Design the left foot of a 2 kg walking robot, including the mounting of its ankle servo.

Datum: the floor under the ankle's fore-and-aft axis; x outward, y toward the heel. The axis is 13 mm up. The servo lies on its side: x -10 to 30, heights 3 to 23, y -19 to 21. M2 holes (x, height): on the toe end (20.5, 6), (20.5, 20), (27.5, 13); on the heel end (12.5, 5.5), (12.5, 20.5), (27.5, 5.5), (27.5, 20.5).

A 13 mm collar stands 1 mm out of the toe end. A 20 mm disc turns close behind the heel end, from y = 21.4. A fork with 11 mm cheek radius rolls 25° each way at y = ±25.3 and beyond.

The other foot begins beyond x = -32. The whole weight may rest on this foot, up to 20 mm either side of the axis and 20 mm behind it. Nothing may project under the foot. 300 a year.

Nothing may stand out below, so the servo's mounts are folded out of the sole itself, with no screws through it. The piece is 1.2 mm 5052-H32, laser-cut and bent.

The sole runs from x = -28 to 54 and from y = -81 to 50. That keeps 4 mm from the middle line. The flat part reaches 5.6 mm beyond the weight's inner limit and, on the axis, 30 mm behind its rear one. It is larger outward and forward, where there is room. The fork's cheeks pass 0.8 mm above it.

Two tabs rise from a window 45.1 mm long under the servo. Two of 23 mm would take 46.9 mm of flat sheet. The rear one is 23 mm high and uses the upper holes; the front one is 15.5 mm and uses the holes at 6 and 13 mm. Cut-outs clear the collar by 1.8 mm and the rear disc by 1 mm.

Rims along both sides, up to 9 mm high, stiffen the plate. They are bent before the tabs.

CAD program (build123d, mm):

```python
"""Left sole."""

from build123d import *

T = 1.2
BEND_R = 1.2
SETBACK = T + BEND_R
M2_CLEAR = 2.2
M2_WIDE = 2.4  # where a bend lies between two rows of screws
CORNER_R = 1
CASE_NEAR = 10
CASE_FAR = 30
CASE_TOP, CASE_BACK = 19, -21
SEAT_PLAY = 0.3  # behind a servo that sits between two bent cheeks; the screws draw it shut
SEAT_BACK = CASE_BACK - SEAT_PLAY
DISC_ROOM = 11  # radius kept free round an idler disc
HOLDER_HEEL = 9.5
ANKLE_Z = 13
SOLE_IN, SOLE_OUT = -28, 54
TOE, TOE_CORNER, HEEL, HEEL_CORNER = -81, -71, 50, 42
SOLE_TIP = (-7, 33)
RIM_HIGH, RIM_LOW = 9, 5
RIM = [(TOE_CORNER, SETBACK), (-57, RIM_HIGH), (-29, RIM_HIGH), (-25, RIM_LOW), (5, RIM_LOW), (9, RIM_HIGH), (37, RIM_HIGH), (HEEL_CORNER, SETBACK)]
WINDOW = (-13.5, 34.5)
WINDOW_RELIEF = 4
FRONT_TAB_TOP, REAR_TAB_TOP, FRONT_TAB_NOTCH = 15.5, 23, 8.3
FOOT_TOP_HOLES = [(20.5, -7), (27.5, 0)]
FOOT_BACK_HOLES = [(12.5, 7.5), (27.5, 7.5)]


def fold(flat, start, end, angle=90):
    """Bends the sheet that lies on a plane along its edge from start to end, with the metal on the left, up for a positive angle.
    Gives the flange's plane: zero in the middle of the edge where the bend ends, y out along the flange."""
    a, b = flat.from_local_coords(start), flat.from_local_coords(end)
    middle, along, up = (a + b) / 2, (a - b).normalized(), flat.z_dir
    pivot = Axis(middle + up * (SETBACK if angle > 0 else -BEND_R), along if angle > 0 else -along)
    edge = Face(Wire.make_polygon([a, b, b + up * T, a + up * T]))
    add(Solid.revolve(edge, abs(angle), pivot))
    centre = pivot.position + (middle - pivot.position).rotate(pivot.located(Pos(-pivot.position)), abs(angle))
    return Plane(centre, x_dir=along, z_dir=up.rotate(Axis((0, 0, 0), along), angle))


def outline(*points):
    """A face from its corners, whichever way round they run."""
    twice_area = sum(a[0] * b[1] - a[1] * b[0] for a, b in zip(points, points[1:] + points[:1]))
    return Face(Wire.make_polygon(points if twice_area > 0 else points[::-1]))


def span(x0, x1, y0, y1):
    return outline((x0, y0), (x1, y0), (x1, y1), (x0, y1))


def holes(places, d=M2_CLEAR):
    with Locations(*places):
        Circle(d / 2, mode=Mode.SUBTRACT)


def moved(place, points):
    return [tuple((place * Pos(*p)).position)[:2] for p in points]


inner, outer = SOLE_IN + SETBACK, SOLE_OUT - SETBACK
front, rear = -CASE_TOP - SETBACK, -SEAT_BACK + SETBACK
with BuildPart() as sole:
    with BuildSketch():
        add(outline((inner, TOE_CORNER), (SOLE_TIP[0], TOE), (SOLE_TIP[1], TOE), (outer, TOE_CORNER),
                    (outer, HEEL_CORNER), (SOLE_TIP[1], HEEL), (SOLE_TIP[0], HEEL), (inner, HEEL_CORNER)))
        add(span(*WINDOW, front, rear), mode=Mode.SUBTRACT)  # the servo's two tabs come out of this window
        add(span(WINDOW[0], -CASE_NEAR, front - WINDOW_RELIEF, front), mode=Mode.SUBTRACT)
        add(span(CASE_FAR, WINDOW[1], front - WINDOW_RELIEF, rear + WINDOW_RELIEF), mode=Mode.SUBTRACT)
        add(span(HOLDER_HEEL - WINDOW_RELIEF, HOLDER_HEEL, rear, rear + WINDOW_RELIEF), mode=Mode.SUBTRACT)
    extrude(amount=T)
    fold(Plane.XY, (outer, TOE_CORNER), (outer, HEEL_CORNER))
    fold(Plane.XY, (inner, HEEL_CORNER), (inner, TOE_CORNER))
    with BuildSketch(Plane.YZ.offset(SOLE_IN), Plane.YZ.offset(SOLE_OUT - T)) as rim:
        add(outline(*RIM))
        fillet(rim.vertices().filter_by(lambda v: v.Y > SETBACK + 1), CORNER_R)
    extrude(amount=T)
    fold(Plane.XY, (CASE_FAR, front), (-CASE_NEAR, front))
    with BuildSketch(Plane.XZ.offset(CASE_TOP)) as tab:
        add(span(-CASE_NEAR, CASE_FAR, SETBACK, FRONT_TAB_TOP))
        add(span(-CASE_NEAR, 0, ANKLE_Z - FRONT_TAB_NOTCH, FRONT_TAB_TOP), mode=Mode.SUBTRACT)
        holes([(0, ANKLE_Z)], 2 * FRONT_TAB_NOTCH)
        fillet(tab.vertices().group_by(Axis.Y)[-1], CORNER_R)
        holes(moved(Pos(0, ANKLE_Z), FOOT_TOP_HOLES))
    extrude(amount=T)
    fold(Plane.XY, (HOLDER_HEEL, rear), (CASE_FAR, rear))
    with BuildSketch(Plane.XZ.offset(SEAT_BACK - T)) as tab:
        add(span(HOLDER_HEEL, CASE_FAR, SETBACK, REAR_TAB_TOP))
        fillet(tab.vertices().group_by(Axis.Y)[-1], CORNER_R)
        holes([(0, ANKLE_Z)], 2 * DISC_ROOM)
        holes(moved(Pos(0, ANKLE_Z), FOOT_BACK_HOLES), M2_WIDE)
    extrude(amount=T)

result = sole.part
```
